At each end of two guide rods, a soft buffer carries the load of a shaken plate. The rod is too thin to back the buffer, so it needs a wider support: four per drive, 1,600 a year. Datum is the rod's end face.
- Rod: Ø13 for the last 1 mm, then a shoulder to Ø16 with a 0.5 mm chamfer.
- Buffer: Ø25, pressed against the end face and the support. At assembly it slides in sideways with its plate, so nothing may stand proud of the end face.
- Thrust: up to 900 N, reversing seven times a second.
- Room: Ø28 round the rod. At the end of travel the housing comes to 2.9 mm from the end face.

Oil mist is always present.

A flat ring on the rod's shoulder does the job. It is 1 mm thick, level with the rod's end, so the buffer can slide across both, and the housing still stays 1.9 mm away.

At 24 mm across it backs nearly the whole buffer. Beyond the shoulder's 15 mm it is unsupported. The 0.9 mm seat inside that edge can't clamp it, so the whole ring dishes. With the thrust about 2 mm outside the edge, the moment is 900 x 2 / 2π = 286 N mm per radian of the ring, and the hoop stress at the bore is 6 x 286 / (1² x 6.6 x ln(12 / 6.6)), or about 435 MPa. Hardened spring steel strip, which yields above 1,000 MPa, takes that for millions of cycles and springs back flat.

The bore is 13.2, an easy fit over the 13 mm step. The ring is bonded to the shoulder, since there is no depth for a clip. Laser cutting from strip needs no tool, and the ring is blackened against rust.

The model, in build123d:

```python
"""Backing washer. Z = 0 lies on the rod's shoulder; z = 1 is level with the rod's end face."""

from build123d import *

WASHER_D, WASHER_BORE, WASHER_T = 24, 13.2, 1
ON_BASE = (Align.CENTER, Align.CENTER, Align.MIN)


def cylinder(d, z0, z1, at=((0, 0),), on=Plane.XY, mode=Mode.ADD):
    """Round bosses between two heights over a plane."""
    with Locations(on.offset(min(z0, z1))), Locations(*at):
        Cylinder(d / 2, abs(z1 - z0), align=ON_BASE, mode=mode)


def bore(d, z0, z1, at=((0, 0),), on=Plane.XY):
    cylinder(d, z0, z1, at, on, Mode.SUBTRACT)


with BuildPart() as washer:
    cylinder(WASHER_D, 0, WASHER_T)
    bore(WASHER_BORE, 0, WASHER_T)

result = washer.part
```
